- Takes the drive of a robot's last axis from a belt pulley to a mitre gear inside the wrist.
- Datum: the point where the two gears' axes meet; distances run outwards along the shaft.
- Mitre gear: 8 mm bore, back face at 19 mm, with a 0.3 mm shim behind it. Its teeth bear at 10.7 mm, on a radius of 10.7 mm.
- Two ball bearings, 15 mm bore, 7 mm wide, starting at 22 and 41 mm, with a loose sleeve between their inner rings. The inner rings are 19.2 mm across.
- A loose ring fills 48 to 52 mm.
- Pulley: 14 mm bore, from 52 to 64 mm, with a 5 mm keyway. A flange and an M5 screw at the end clamp it.
- Peak torque 1.92 Nm, reversing; belt pull about 200 N at 60 mm.
- One per robot, 400 robots a year.

Everything goes on from the two ends of one collar, so the shaft steps down both ways from 18 mm. The collar stays below the inner ring's 19.2 mm and so touches nothing that stands still. The end screw clamps pulley, rings and bearings against it as one stack. The shaft ends at 63.5 mm, half a millimetre inside the pulley, so the clamping force reaches the stack.

C45 is strong enough as supplied. The belt bends the shaft at the outer bearing's middle with 200 N × 15.5 mm = 3.1 Nm, about 9 MPa at 15 mm diameter. The nose is thinnest in the relief groove at its root, 7.6 mm, and there the torque gives 22 MPa. The teeth push with 1.92 Nm / 10.7 mm = 180 N and bend the root, at 19.3 mm, with 180 N × 8.6 mm = 1.5 Nm, about 36 MPa. Together that makes 53 MPa; even if the groove's corner triples that to 160 MPa, C45 stands over 200 MPa reversing.

The gear is pressed on with 0.025 mm of interference, since a keyway would weaken so thin a nose. The shaft is turned, then the bearing and gear seats are ground. A grinding wheel cannot leave a sharp corner at the collar, and the shim has only 0.025 mm of play on the nose: a radius of 0.2 mm there would hold it 0.13 mm off the collar. So the seat on each side of the collar has a relief groove, 1 mm wide and 0.2 mm deep, with corners of 0.15 mm radius. The pulley's end has a 3 mm deep key seat and an M5 thread.

The part in CadQuery (millimetres):

```python
"""Cross shaft."""

import math
import cadquery as cq

FIT = 0.03
PITCH = 0.8  # M5
CORE = 4.2
DRILL_POINT = 140

# An AC servo: a short-bodied series, its shaft cut to order
SERVO_SHAFT = 14
SERVO_SHAFT_LENGTH = 15.5
SERVO_SHOULDER = 4
SERVO_KEY = 5
POCKET_FLOOR = 48
BEARING_6902 = (15, 19.2, 28, 7)
CROSS_BEARINGS = (22, 41)
SHIM = (8.05, 14, 0.3)  # behind each mitre gear, chosen to set the mesh
MITRE_BORE = 8
MITRE_BACK = 19

PULLEY_SEAT = POCKET_FLOOR + SERVO_SHOULDER
SHAFT_END = POCKET_FLOOR + SERVO_SHAFT_LENGTH
SHAFT_NOSE = (MITRE_BORE + 0.025, 10.5, MITRE_BACK + SHIM[2])  # pressed into the mitre gear
KEY_SEAT = (PULLEY_SEAT + 0.5, PULLEY_SEAT + 10.5, 3)  # from, to, depth
WHEEL_RELIEF = (1, 0.2, 0.15)  # width, depth and corner radius of the grooves beside the collar, in which the grinding wheel runs out
SHAFT_TAP = (5, 12)  # diameter, depth; the thread is drawn at its major diameter

edge = 0.3
nose = SHAFT_NOSE[0] / 2
nose_relief = nose - WHEEL_RELIEF[1]
collar = 18 / 2
bearing = (BEARING_6902[0] + 0.01) / 2
bearing_relief = bearing - WHEEL_RELIEF[1]
pulley = (SERVO_SHAFT - FIT) / 2

# (radius, height) corners, with the edges broken
profile = [
    (0, SHAFT_NOSE[1]),
    (nose - edge, SHAFT_NOSE[1]),
    (nose, SHAFT_NOSE[1] + edge),
    (nose, SHAFT_NOSE[2] - WHEEL_RELIEF[0]),
    (nose_relief, SHAFT_NOSE[2] - WHEEL_RELIEF[0]),
    (nose_relief, SHAFT_NOSE[2]),
    (collar - edge, SHAFT_NOSE[2]),
    (collar, SHAFT_NOSE[2] + edge),
    (collar, CROSS_BEARINGS[0] - edge),
    (collar - edge, CROSS_BEARINGS[0]),
    (bearing_relief, CROSS_BEARINGS[0]),
    (bearing_relief, CROSS_BEARINGS[0] + WHEEL_RELIEF[0]),
    (bearing, CROSS_BEARINGS[0] + WHEEL_RELIEF[0]),
    (bearing, PULLEY_SEAT - 0.5 - edge),
    (bearing - edge, PULLEY_SEAT - 0.5),
    (pulley, PULLEY_SEAT - 0.5),
    (pulley, SHAFT_END - edge),
    (pulley - edge, SHAFT_END),
    (0, SHAFT_END),
]


def in_groove(e):
    return e.geomType() == "CIRCLE" and min(abs(e.radius() - nose_relief), abs(e.radius() - bearing_relief)) < 1e-4


shaft = (
    cq.Workplane("XZ")
    .polyline(profile)
    .close()
    .revolve(360, (0, 0), (0, 1))
    .edges()
    .filter(in_groove)
    .fillet(WHEEL_RELIEF[2])  # rounds the grooves' corners
)

key_seat = (
    cq.Workplane("YZ", origin=(SERVO_SHAFT / 2 - KEY_SEAT[2], 0, 0))
    .center(0, (KEY_SEAT[0] + KEY_SEAT[1]) / 2)
    .slot2D(KEY_SEAT[1] - KEY_SEAT[0], SERVO_KEY, 90)
    .extrude(5)
)

d, depth = SHAFT_TAP
drilled = depth + 2 * PITCH  # the depth of the drill's full diameter
point = CORE / 2 / math.tan(math.radians(DRILL_POINT / 2))
tapped_hole = (
    cq.Workplane("XZ", origin=(0, 0, SHAFT_END))
    .polyline([
        (0, 0),
        (d / 2, 0),
        (d / 2, -depth),
        (CORE / 2, -depth),
        (CORE / 2, -drilled),
        (0, -drilled - point),
    ])
    .close()
    .revolve(360, (0, 0), (0, 1))
)

result = shaft.cut(key_seat).cut(tapped_hole)
```
